A 2000 W converter in a sealed tube loses about 150 W at peak, and cold water outside the tube must take it. Design the carrier that holds the electronics and passes this heat to the wall. 20 a year; dry inside.

Datum: the outer face of the tube's end cap, x along the axis. The bore is 90 mm, free from x 43 to 362, except at the very bottom, where a leak probe on the cap, 12 mm wide, reaches to x 46. A gap pad, 0.8 mm thick when squeezed, lies between carrier and wall.

Everything mounts on one plane, 25 mm below the axis:
- converter, 117 x 61 mm, M3 on 106.7 x 50.8 mm, centred at x 256
- circuit board, M3 on 102 x 50.8 mm, centred at x 132
- fuse block, M3 at x 326, 25.4 mm each side
- bracket from the cap, M4 at x 53 and 66, on the centreline
- post of a spring plunger, M6 at x 348, which presses the carrier down with 70 N

Heat should go straight down from the converter and spread over as much wall as possible. A solid segment of round aluminium bar does this: flat on top, and curved below to fit the tube.

The curve's radius is 45 - 0.8 = 44.2 mm, so the squeezed pad fills an even gap. The flat lies 25 mm below the axis, which leaves 19 mm of metal in the middle. At 64 mm wide, the sled carries the 61 mm converter and still has edges over 5 mm thick.

It runs from x 47 to 360, clear of the leak probe and of both tube ends. The curved face is about 72 x 313 mm, or 0.022 m². With a 3 W/m K pad, 150 W costs about 2 K if it spreads evenly, and under 5 K if it stays below the converter.

The M3 holes go right through. The M4 and M6 threads are blind, 12 mm deep, where the metal is thickest. I leave the aluminium bare, as it stays dry. The bar is turned to size, then milled flat and drilled in one setting.

The model, in CadQuery:

```python
"""Heat sled."""

import math

import cadquery as cq

PITCH = {2: 0.4, 3: 0.5, 4: 0.7, 5: 0.8, 6: 1, 8: 1.25, 10: 1.5, 12: 1.75, 16: 2}
SIDES = (-1, 1)  # the two signs, for mirrored pairs
WALL = 5
POWER_D = 100
SLED_X, SLED_W, SLED_TOP, SLED_SCREWS = (47, 360), 64, -25, (53, 66)
HEAT_GAP = 0.8
SLED_POST_X = 348
CONVERTER_X = 256
CONVERTER_HOLES = (106.7, 50.8)
FUSE_X = 326
POWER_BOARD_X = 132
POWER_BOARD_HOLES = (102, 50.8)


def grid(pitches, centre=(0, 0)):
    return [(centre[0] + a * pitches[0] / 2, centre[1] + b * pitches[1] / 2) for a in SIDES for b in SIDES]


def holes(spots, d, depth):
    return cq.Workplane("XY", origin=(0, 0, SLED_TOP)).pushPoints(spots).circle(d / 2).extrude(-depth)


def tapped(spots, d, depth):
    """Blind tapped holes, drilled two pitches deeper than the thread."""
    return holes(spots, d, depth).union(holes(spots, d - PITCH[d], depth + 2 * PITCH[d]))


RACK_THREAD = 12
SLED_R = POWER_D / 2 - WALL - HEAT_GAP
FUSE_HOLES = [(0, s * CONVERTER_HOLES[1] / 2) for s in SIDES]
SLED_HOLES = grid(CONVERTER_HOLES, (CONVERTER_X, 0)) + grid(POWER_BOARD_HOLES, (POWER_BOARD_X, 0)) + [(FUSE_X, y) for _, y in FUSE_HOLES]

side_z = -math.sqrt(SLED_R**2 - (SLED_W / 2) ** 2)  # where the flat sides meet the round belly

sled = (
    cq.Workplane("YZ", origin=(SLED_X[0], 0, 0))
    .moveTo(-SLED_W / 2, SLED_TOP)
    .lineTo(SLED_W / 2, SLED_TOP)
    .lineTo(SLED_W / 2, side_z)
    .threePointArc((0, -SLED_R), (-SLED_W / 2, side_z))
    .close()
    .extrude(SLED_X[1] - SLED_X[0])
    .cut(holes(SLED_HOLES, 3, SLED_R))
    .cut(tapped([(x, 0) for x in SLED_SCREWS], 4, RACK_THREAD))
    .cut(tapped([(SLED_POST_X, 0)], 6, RACK_THREAD))
)

result = sled
```
